Between a wearer's back pad and an exoskeleton's backpack stands a light panel, of which two are needed a year for indoor use. Taking heights from the hip axis and widths from the centre line, it is riveted with 4 mm rivets to the pelvis spine at 232 mm, ±28, and to a stiff 8 mm shoulder yoke at 607.3, ±48.3, and 612.7, ±75.7; four M4 screws at 350 and 450 mm, ±50, pass through it into spacers that carry 1.8 kg of computer and battery. Two aerials with M5 feet point upward at ±78, 17 mm behind its front face, and the computer begins 40 mm behind that face. The shoulder straps pull with about 430 N in all, mostly taken by the yoke, which an upright aluminium box tube of 40 x 30 x 2 mm behind the panel joins to the spine.

Most of the force goes through yoke, box tube and spine, so the panel can be thin. I cut it from 2 mm 5052 sheet, which bends without cracking, and fold three flanges on the brake.

Three windows, each 204 mm wide, take out most of the face. The bars between them are 24 mm wide and centred on the computer's screws at 350 and 450 mm. What remains beside the windows is a narrow flat strip that would flex alone, so the side flanges turn it into an angle from 250 to 560 mm. They reach 26 mm back and stay 14 mm short of the computer.

The top flange stiffens the upper edge and gives the aerials a level seat. The panel is 244 mm wide, so it backs the pad almost to its edges. Holes in the face are cut with the outline; those for the aerials are drilled in a jig.

The part in OpenSCAD (millimetres):

```openscad
// Back frame. x runs across from the centre line, y up from the hip axis, and z back from the front face.

$fn = 96;
eps = 0.01;

SHEET = 2;
SHEET_BEND = 2;
FRAME_HALF = 122;
FRAME_BOTTOM = 222;
FRAME_TOP = 625;
FRAME_FLANGE = 26;
SIDE_FLANGE_Z = [250, 560];
TOP_FLANGE_HALF = 92;
ANTENNA_AT = [17, 78];
FRAME_RIVETS = [[-28, 232], [28, 232]];
COMPUTER_Z = 400;
VESA = 100;
HARNESS_AT = [62, 610];
HARNESS_SPLAY = 11;

FRAME_EDGE = FRAME_HALF - SHEET - SHEET_BEND;  // where the side bends begin
FRAME_BROW = FRAME_TOP - SHEET - SHEET_BEND;
COMPUTER_SCREWS = [for (y = [-VESA / 2, VESA / 2], z = [-VESA / 2, VESA / 2]) [y, COMPUTER_Z + z]];  // VESA 100
STRAP_RIVETS = [[0, -14], [0, 14]];

function polar(r, angle) = r * [cos(angle), sin(angle)];

function arc(centre, r, from, to, steps = 24) =
    [for (i = [0 : steps]) centre + polar(r, from + (to - from) * i / steps)];

function both_sides(half) =
    concat(half, [for (i = [len(half) - 1 : -1 : 0]) [-half[i].x, half[i].y]]);

// Where the rivets of both shoulder straps stand on the yoke.
function on_back(spots) = [
    for (side = [-1, 1], s = spots)
        let (spot = HARNESS_AT + polar(s[0], 90 + HARNESS_SPLAY) + polar(s[1], HARNESS_SPLAY))
            [side * spot.x, spot.y]
];

module discs(spots, d) {
    for (spot = spots) translate(spot) circle(d = d);
}

module rounded(r) {
    offset(r = r) offset(delta = -r) children();
}

module rectangle(x0, x1, y0, y1, r) {
    rounded(r) translate([x0, y0]) square([x1 - x0, y1 - y0]);
}

// Sheet that runs from start to end and bends up into a flange.
module flange_section(start, end) {
    centre = [end - SHEET - SHEET_BEND, SHEET + SHEET_BEND];
    polygon(concat(
        [[start, 0]],
        arc(centre, SHEET + SHEET_BEND, -90, 0),
        [[end, FRAME_FLANGE], [end - SHEET, FRAME_FLANGE]],
        arc(centre, SHEET_BEND, 0, -90),
        [[start, SHEET]]
    ));
}

module back_frame_outline() {
    edge = FRAME_EDGE - 2;
    difference() {
        rounded(2)
            polygon(both_sides([[edge - 20, FRAME_BOTTOM], [edge, 244], [edge, 570],
                                [TOP_FLANGE_HALF + 6, FRAME_BROW - 2]]));
        for (window = [[250, 338], [362, 438], [462, 570]])
            rectangle(-102, 102, window[0], window[1], 20);
        discs(COMPUTER_SCREWS, 4.5);
        discs(concat(on_back(STRAP_RIVETS), FRAME_RIVETS), 4.2);
    }
}

module side_flange() {
    translate([0, SIDE_FLANGE_Z[1], 0])
        rotate([90, 0, 0])
            linear_extrude(SIDE_FLANGE_Z[1] - SIDE_FLANGE_Z[0])
                flange_section(FRAME_EDGE - 3, FRAME_HALF);
}

module roof() {
    difference() {
        rotate([90, 0, 90])
            linear_extrude(2 * TOP_FLANGE_HALF, center = true)
                flange_section(FRAME_BROW - 5, FRAME_TOP);
        // antenna holes
        for (side = [-1, 1])
            translate([side * ANTENNA_AT[1], FRAME_BROW, ANTENNA_AT[0]])
                rotate([-90, 0, 0])
                    cylinder(d = 5.5, h = FRAME_TOP - FRAME_BROW + eps);
    }
}

union() {
    side_flange();
    mirror([1, 0, 0]) side_flange();
    linear_extrude(SHEET) back_frame_outline();
    roof();
}
```
